A 10 mm push rod leaves an underwater drive through the centre of its turning flange. This piece keeps the rod's pressure seal in its seat and carries the wiper. Distances run back from the flange's face.
- The flange's bore is 18 mm across and 8 mm deep. The seal's seat, 14.9 mm across, opens from its floor.
- A retaining ring lies at 1 to 1.7 mm depth; its bore is 15.7 mm.
- The wiper is an O-ring, 9.5 x 1.5 mm. Spanner flats on the rod reach 4.5 mm depth and must not touch it.
- The rod slides 18 mm and must not be scored; a bush further in guides it.
- Silty seawater at 60 bar presses from the front.
- It must come out from the front for a seal change.
- 60 a year.

Seawater surrounds this ring, so it is 316 stainless, turned complete from bar.

The body is 17.96 mm across, an easy slide in the 18 mm bore, and runs from 1.7 to 8 mm depth. It fills the space between retaining ring and floor, and its rear face shuts the seal's seat. The sea never pushes it outward, so the ring only has to resist the seal's drag.

The bore is 10.5 mm, a quarter millimetre clear of the rod all round, which leaves guiding to the bush. The wiper's groove is 12.3 mm across, from 5 to 7 mm depth: half a millimetre behind the rod's flats, with 1 mm of metal left behind it. It squeezes the 1.5 mm cord to about 1.2 mm.

A 14 mm tip passes through the retaining ring and stands 0.5 mm proud of the flange. Left plain, it would give a puller no hold: with the retaining ring out, pliers would find less than 2 mm of smooth cylinder, close beside the rod, while silt can jam the body in its bore. So the tip has a groove 13 mm across, from 0.2 to 1.2 mm depth, for a hooked puller, whose jaws go in through the 2 mm between tip and bore; that leaves 1.25 mm of wall.

The model, in FreeCAD:

```python
"""Rod gland."""

import math

import FreeCAD as App
import Part
from FreeCAD import Vector

SLIP = 0.04
GLAND_D, GLAND_TIP_D, GLAND_TIP_Z = 18, 14, -0.5
PULLER_GROOVE = (13, 0.2, 1)  # round the tip, for a hooked puller
RING_GROOVE = (18.9, 1, 0.7)
ROD_WAY_D = 10.5
WIPER_GROOVE = (12.3, 5, 2)
ROD_SEAL_SEAT = (14.9, 8, 2.5)
ROD_D = 10


def contour(*corners):
    """Points (d, z) from corners (d, z) or (d, z, chamfer); a chamfered corner stands between a face and a diameter."""
    points = []
    for k, (d, z, *cut) in enumerate(corners):
        if not cut:
            points.append((d, z))
            continue
        for other in (corners[k - 1], corners[k + 1]):
            run = math.hypot((other[0] - d) / 2, other[1] - z)
            points.append((d + (other[0] - d) * cut[0] / run, z + (other[1] - z) * cut[0] / run))
    return points


def outer(*steps, edge=0.3):
    """The outside of a turned piece, with both ends chamfered."""
    (d0, z0), (d1, z1) = steps[0], steps[-1]
    return contour((0, z0), (d0, z0, edge), *steps[1:-1], (d1, z1, edge), (0, z1))[1:-1]


def inner(*steps, edge=0.3):
    """A bore through a turned piece, with both mouths chamfered."""
    (d0, z0), (d1, z1) = steps[0], steps[-1]
    return contour((d0 + 10, z0), (d0, z0, edge), *steps[1:-1], (d1, z1, edge), (d1 + 10, z1))[1:-1]


def half_section(outside, inside):
    points = [Vector(d / 2, 0, z) for d, z in [*outside, *inside[::-1]]]
    return Part.Face(Part.makePolygon(points + points[:1]))


def groove_section(groove, open_d):
    root, z, width = groove
    return half_section([(open_d, z), (open_d, z + width)], [(root, z), (root, z + width)])


def turned(section):
    return section.revolve(Vector(0, 0, 0), Vector(0, 0, 1), 360)


GLAND_Z, GLAND_END = sum(RING_GROOVE[1:]), ROD_SEAL_SEAT[1]
GLAND_OUTSIDE = outer((GLAND_TIP_D, GLAND_TIP_Z), (GLAND_TIP_D, GLAND_Z), (GLAND_D - SLIP, GLAND_Z), (GLAND_D - SLIP, GLAND_END))
GLAND_INSIDE = inner((ROD_WAY_D, GLAND_TIP_Z), (ROD_WAY_D, GLAND_END), edge=0.2)

part = turned(half_section(GLAND_OUTSIDE, GLAND_INSIDE))
part = part.cut(turned(groove_section(WIPER_GROOVE, ROD_D)))
part = part.cut(turned(groove_section(PULLER_GROOVE, GLAND_TIP_D + 1)))

result = part
Part.show(result)
```
